Where a 7 mm polyurethane-sheathed tether leaves its reel, this roller turns it downward at any angle to plumb, at up to 37 m/min and with a peak pull of 264 N. It runs on a fixed 8 mm stainless pin with 20 mm between its end faces; from the pin's axis, other rollers stand 10 mm ahead, the frame's foot 10 mm behind and the carriage's bevelled corner 9.5 mm away, behind and below, and the tether arrives level, with its centre between 12 and 13 mm above the axis. The place is wet and gritty, cannot be greased, and calls for 120 rollers a year.

The worst load comes when the tether hangs plumb: two pulls of 264 N at right angles press on the roller with 373 N. Over a bore of 8 x 19.6 mm that is 2.4 MPa, which acetal carries directly on a stainless pin in short or slow pulls; at full speed it would overheat, with 0.66 MPa m/s against the 0.1 or so that dry acetal bears for long. It needs no grease or separate bearing, does not rust and is kind to the sheath.

By itself the roller is not fit for hard pulls at steep angles. A plumb tether bends over it to a radius of 12.5 mm at its centre, less than twice its diameter; a moving cable under load wants about ten times, or 70 mm, and its cores and Kevlar would soon break. The reel's designer is therefore asked for a deflection sheave of at least 140 mm diameter for such pulls, fit for the 373 N and placed so that the tether leaves this roller level or at most 10 degrees below. The carriage takes the roller 165 mm to each side of the drum's middle, so the sheave must stand in line with that middle and at least 1 m ahead, on a stand braced against the reel, and swivel about the hanging tether. Any nearer, the tether would bend sharply sideways over the 12 mm rollers ahead. The tether then turns over this roller through an arc of only about 2 mm, too short for it to take up the roller's curve. At 264 N the roller then carries 46 N, and its bore stays at 0.08 MPa m/s at full speed. Until the sheave is in place, the tether must not be pulled hard at a steep angle.

- The diameter is 18 mm, which leaves 1 mm to the parts ahead and behind, and 0.5 mm to the carriage's corner, towards which a plumb tether presses the roller. A larger roller would bend the tether more gently, but there is no room for it.
- The length is 19.6 mm, so it has 0.4 mm of end play on the pin.
- The 8.1 mm bore leaves clearance for water and fine grit.
- Outer edges have 0.5 mm chamfers.

It is turned and drilled straight from bar. The bore will wear under long hard pulls, and the roller is then replaced after removing one screw. This must be done before the wear reaches 0.4 mm, or the roller will rub on the carriage.

The part in FreeCAD (millimetres):

```python
"""Exit roller."""

import FreeCAD as App
import Part
from FreeCAD import Vector

ROLLER_L = 19.6
EXIT_D = 18


def turned(corners):
    """Revolves an outline (radius, z) about z."""
    points = [Vector(r, 0, z) for r, z in corners]
    face = Part.Face(Part.makePolygon(points + points[:1]))
    return face.revolve(Vector(0, 0, 0), Vector(0, 0, 1), 360)


def roller(bore, d, length, chamfer=0.5):
    return [
        (bore / 2, 0),
        (d / 2 - chamfer, 0),
        (d / 2, chamfer),
        (d / 2, length - chamfer),
        (d / 2 - chamfer, length),
        (bore / 2, length),
    ]


EXIT_ROLLER = roller(8.1, EXIT_D, ROLLER_L)

result = turned(EXIT_ROLLER)
Part.show(result)
```
